Each load cell under our weighed treadmill belts may feel force in one direction only. Design the link between an upright cell and the frame below it.

Measure from the cell's face. The cell has an M12 thread, 15 mm deep. The frame end is a threaded steel bush whose near face lies 105 mm away; it is 32 mm long with a 12.2 mm bore, and the link is clamped to it with a thin M12 nut, 6 mm high. On the way the link passes through 34 mm holes in a tube, and a box spanner must reach it through them. The bush screws into an M30 x 1.5 pad under the tube. Link and spanner go in from below before the bush, through that thread, which is 28.4 mm clear.

Worst load is 9 kN, push or pull. Sideways it must be at least 100 times softer than lengthwise. It must not be twisted while the bush is adjusted. 150 a year.

Soft sideways and stiff lengthwise means a long, thin waist. For a rod held at both ends the ratio is 4/3 x (length/diameter)². A waist 91 mm long and 8 mm thick gives about 170. At 9 kN it carries 9,000/50.3 = 179 MPa, which leaves room for bending in quenched and tempered 42CrMo4. Radii of 3 mm at both ends of the waist ease the stress there.

A hexagon of 18 mm, 8 mm high, tightens the rod against the cell's face. Its corners, 20.8 mm across, pass the pad's 28.4 mm thread, the narrowest place, with 3.8 mm all round for the wall of a box spanner. The thread goes 14 mm into the cell.

At the other end a 17 mm shoulder meets the bush. The plain-fitting shank passes through the bore and ends in thread for the nut, so the bush can turn round the rod without twisting it. The shank is 43 mm long, for bush, nut and 5 mm over.

The rod is turned from hexagon bar, the waist last, on a centre.

The part in CadQuery (millimetres):

```python
"""Flexure rod. Its origin lies on the cell's face, and z points down to the frame."""

import cadquery as cq
import math

CROSS = (120, 100, 4)
CROSS_Z = 358
BRIDGE_Z = 445
CELL_H = 32
FLEXURE_D = 12
FLEXURE_IN = 14
FLEXURE_HEX = (18, 8)
FLEXURE_SHOULDER = (17, 6)
FLEXURE_TAIL = 43
WAIST_D = 8
WAIST_R = 3
CROSS_LOW = CROSS_Z - CROSS[1] / 2
UPRIGHT_ROD = BRIDGE_Z - CELL_H - CROSS_LOW

ROD_RELIEF = (9.4, 3)

length = UPRIGHT_ROD
tip = length + FLEXURE_TAIL

(d, t), ends = ROD_RELIEF, (FLEXURE_HEX[1], length - FLEXURE_SHOULDER[1])
rod_r, waist_r, shoulder_r = FLEXURE_D / 2, WAIST_D / 2, FLEXURE_SHOULDER[0] / 2

rod = (
    cq.Workplane("XZ")
    .moveTo(0, -FLEXURE_IN)
    .lineTo(rod_r - 1, -FLEXURE_IN)
    .lineTo(rod_r, 1 - FLEXURE_IN)
    .lineTo(rod_r, -t)
    .lineTo(d / 2, -t)
    .lineTo(d / 2, 0)
    .lineTo(shoulder_r, 0)
    # The waist
    .lineTo(shoulder_r, ends[0])
    .lineTo(waist_r + WAIST_R, ends[0])
    .tangentArcPoint((waist_r, ends[0] + WAIST_R), relative=False)
    .lineTo(waist_r, ends[1] - WAIST_R)
    .tangentArcPoint((waist_r + WAIST_R, ends[1]), relative=False)
    # From the waist to the tip: the shoulder that the bush bears on, and the shank through it
    .lineTo(shoulder_r, ends[1])
    .lineTo(shoulder_r, length)
    .lineTo(rod_r, length)
    .lineTo(rod_r, tip - 1)
    .lineTo(rod_r - 1, tip)
    .lineTo(0, tip)
    .close()
    .revolve(360, (0, 0, 0), (0, 1, 0))
)

hexagon = (
    cq.Workplane("XY")
    .polygon(6, FLEXURE_HEX[0] / math.cos(math.pi / 6))
    .extrude(FLEXURE_HEX[1])
)

result = rod.union(hexagon)
```
